The lower left leg of a cloth panel is fixed to a support belt at its tip and carries up to 125 N; this piece protects and strengthens the leg's underside, which works against the belt as the wearer bends. From the middle of the back at waist height, measured along the panel, the leg's outer edge runs from 51 mm left and 7 mm up through 87 mm left and 37 mm down to a rounded tip about 114 mm left and 70 mm down, and its lower edge returns through 83 mm left and 77 mm down toward the centreline at 25 mm down. An edge binding covers 8 mm of the underside. Make 10,000 a year, fit for machine washing.

The fixing at the tip needs a firm ply that holds stitches and doesn't stretch. Woven nylon 0.5 mm thick adds that strength without making the leg stiff.

The facing lies over the binding and follows the leg's outline 1 mm inside it. It therefore reaches right out to the tip, where stitches can pass through every ply, but doesn't show from outside. It starts 52 mm from the centreline and 25 mm below the datum. The result is about 61 mm wide and 51 mm high, and covers the leg but not the panel's middle.

The tip is narrow, and a loose thread there would end up in the load stitching. Cutting on the laser melts the nylon's edge, so it doesn't fray and needs no hem.

The model, in CadQuery:

```python
"""Left leg facing."""

import math
import cadquery as cq

SHELL_T = 0.5  # face cloth, lining mesh, overlays and tapes
WEB_T, HEAVY_T = 1, 1.5  # light and heavy webbing
BIND_T = 0.5
WAIST_Z = 262
BELT_T = 1.5
BELT_FACES = [(0, 108, 13, 0), (28, 132, 11, 130)]
AUX_LIFT = BELT_T + SHELL_T
BAND_T = 2
GUSSET_T, GUSSET_LIFT = 1.5, AUX_LIFT + 2 * WEB_T + 2 * BAND_T + 2 * SHELL_T
X_LIFT = GUSSET_LIFT + GUSSET_T + HEAVY_T + SHELL_T
X_EDGE = [(18, 88, 60), (81, 122, 9), (104, 89, 9), (30, 33, 32), (87, -37, 300), (118, -73, 4), (83, -77, 12)]
X_ARCH = (0, -25, 100)
X_LEG_U, X_LEG_R, X_LEG_TURN, X_FOOT_R, X_FOOT_U, X_FACING_U = 66, 16, 52, 8, 94, 52
X_FOOT_LIFT = AUX_LIFT + BIND_T + SHELL_T
FAR = 2000  # beyond every pattern
MARGIN = 0.5  # the walls that trim a roll reach this far past its ends
SHARES = [(1 - math.cos(math.pi * k / 20)) / 2 for k in range(21)]


def polygon(points):
    return cq.Face.makeFromWires(cq.Wire.makePolygon(points, close=True))


class Roll:
    """A strip of a cylinder between two flats; a negative radius is hollow."""

    def __init__(self, frame, start, way, radius, angle):
        self.frame, self.start, self.way, self.along = frame, start, way, cq.Vector(-way.y, way.x, 0)
        self.radius, self.angle = radius, angle
        self.length = abs(radius) * math.radians(angle)
        centre = start - cq.Vector(0, 0, radius)
        self.drum = frame * cq.Location(cq.Plane(centre, way, cq.Vector(0, 0, 1)))  # its y is the roll's axis
        turn = cq.Location(cq.Vector(0, 0, 0), self.along, math.copysign(angle, radius))
        self.next = frame * cq.Location(centre) * turn * cq.Location(centre * -1 - way * self.length)

    def point(self, p, lift=0):
        """Where a point of the pattern comes to lie."""
        p = p - self.start
        turn, r = p.dot(self.way) / self.radius, self.radius + lift
        place = cq.Vector(r * math.sin(turn), p.dot(self.along), r * math.cos(turn))
        return cq.Vector(*(self.drum * cq.Location(place)).toTuple()[0])

    def part(self, pattern, low, high):
        """The part of a pattern between two distances from the roll's start."""
        corners = ((low, -FAR), (high, -FAR), (high, FAR), (low, FAR))
        strip = polygon([self.start + self.way * a + self.along * b for a, b in corners])
        return pattern.intersect(strip).Faces()[0]

    def bend(self, pattern, lift, thick):
        """The solid that the pattern becomes on this roll."""
        face = self.part(pattern, -MARGIN, self.length + MARGIN)
        walls = []
        for edge in face.Edges():
            points = [edge.positionAt(t) for t in SHARES]
            low, high = (
                cq.Edge.makeSpline([self.point(p, level) for p in points], parameters=SHARES)
                for level in (lift - 0.2, lift + thick + 0.2)
            )
            walls.append(cq.Face.makeRuledSurface(low, high))
        slab = (
            cq.Workplane("YZ")
            .moveTo(-50, self.radius + lift + thick / 2)
            .rect(100, thick)
            .revolve(self.angle, (0, 0, 0), (math.copysign(1, self.radius), 0, 0))
            .val()
            .moved(self.drum)
        )
        middle = self.point(face.Center(), lift + thick / 2)
        return next(s for s in slab.split(*walls).Solids() if s.isInside(middle))


def onto(frame, plane, radius):
    """Rolls on from a flat until it lies in that plane."""
    there = cq.Plane(frame.inverse * cq.Location(plane))
    normal = there.zDir
    lean = cq.Vector(normal.x, normal.y, 0)
    way = lean.normalized() * math.copysign(1, radius)
    angle = math.atan2(lean.Length, normal.z)
    crease = there.origin.dot(normal) / way.dot(normal)
    return Roll(frame, way * (crease - abs(radius) * math.tan(angle / 2)), way, radius, math.degrees(angle))


def outline(corners):
    """A pattern through corners (u, v, radius)."""
    pattern = cq.Workplane("XY")
    points = [cq.Vector(u, v, 0) for u, v, _ in corners]
    for k, (_, _, r) in enumerate(corners):
        corner = points[k]
        a = (points[k - 1] - corner).normalized()
        b = (points[(k + 1) % len(points)] - corner).normalized()
        half = a.getAngle(b) / 2
        start, end = (corner + way * (r / math.tan(half)) for way in (a, b))
        middle = corner + (a + b).normalized() * (r / math.sin(half) - r)
        pattern = pattern.lineTo(start.x, start.y) if k else pattern.moveTo(start.x, start.y)
        pattern = pattern.threePointArc((middle.x, middle.y), (end.x, end.y))
    return pattern.close()


def both_halves(right, *middle):
    return [*right, *middle, *[(-u, v, r) for u, v, r in reversed(right)]]


def belt_face(k, lift=0):
    """A plane that faces the back at bearing 0 and the right at 90; with a lean it faces upward."""
    bearing, distance, lean, _ = BELT_FACES[k]
    a, b = math.radians(bearing), math.radians(lean)
    normal = cq.Vector(math.sin(a) * math.cos(b), -math.cos(a) * math.cos(b), math.sin(b))
    through = cq.Vector(distance * math.sin(a), -distance * math.cos(a), WAIST_Z)
    return cq.Plane(through + normal * lift, cq.Vector(math.cos(a), math.sin(a), 0), normal)


# the belt, and the plane that touches it under the foot of the leg
BELT = onto(cq.Location(belt_face(0)), belt_face(1), BELT_FACES[1][3])
foot = cq.Vector(X_FOOT_U, 0, 0)
touch = BELT.point(foot, X_FOOT_LIFT)
FOOT = cq.Plane(touch, None, BELT.point(foot, X_FOOT_LIFT + 1) - touch)

# the leg rolls off the panel, down to the belt and on around it
X_PANEL = cq.Location(belt_face(0, X_LIFT))
knee = Roll(X_PANEL, cq.Vector(X_LEG_U, 0, 0), cq.Vector(1, 0, 0), X_LEG_R, X_LEG_TURN)
ankle = onto(knee.next, FOOT, -X_FOOT_R)
toe = onto(ankle.next, belt_face(1, X_FOOT_LIFT), BELT_FACES[1][3] + X_FOOT_LIFT)

# under the leg, out to its tip, which is bar-tacked to the belt through all its plies
u, v = X_FACING_U, X_ARCH[1]
pattern = cq.Face.makeFromWires(outline(both_halves(X_EDGE, X_ARCH)).offset2D(-1).val())
pattern = pattern.intersect(
    polygon([cq.Vector(u, v, 0), cq.Vector(u, v - FAR, 0), cq.Vector(u + FAR, v - FAR, 0), cq.Vector(u + FAR, v, 0)])
).Faces()[0]

lift = -BIND_T - SHELL_T
pieces, rest = [], pattern
for roll in (knee, ankle, toe):
    flat = cq.Solid.extrudeLinear(roll.part(rest, -FAR, 0), cq.Vector(0, 0, SHELL_T))
    pieces.append(flat.moved(roll.frame * cq.Location(cq.Vector(0, 0, lift))))
    pieces.append(roll.bend(pattern, lift, SHELL_T))
    if roll is not toe:
        rest = roll.part(rest, roll.length, FAR)

right = pieces[0].fuse(*pieces[1:], tol=1e-5).moved(X_PANEL.inverse)

result = cq.Workplane(obj=right.mirror("YZ"))
```
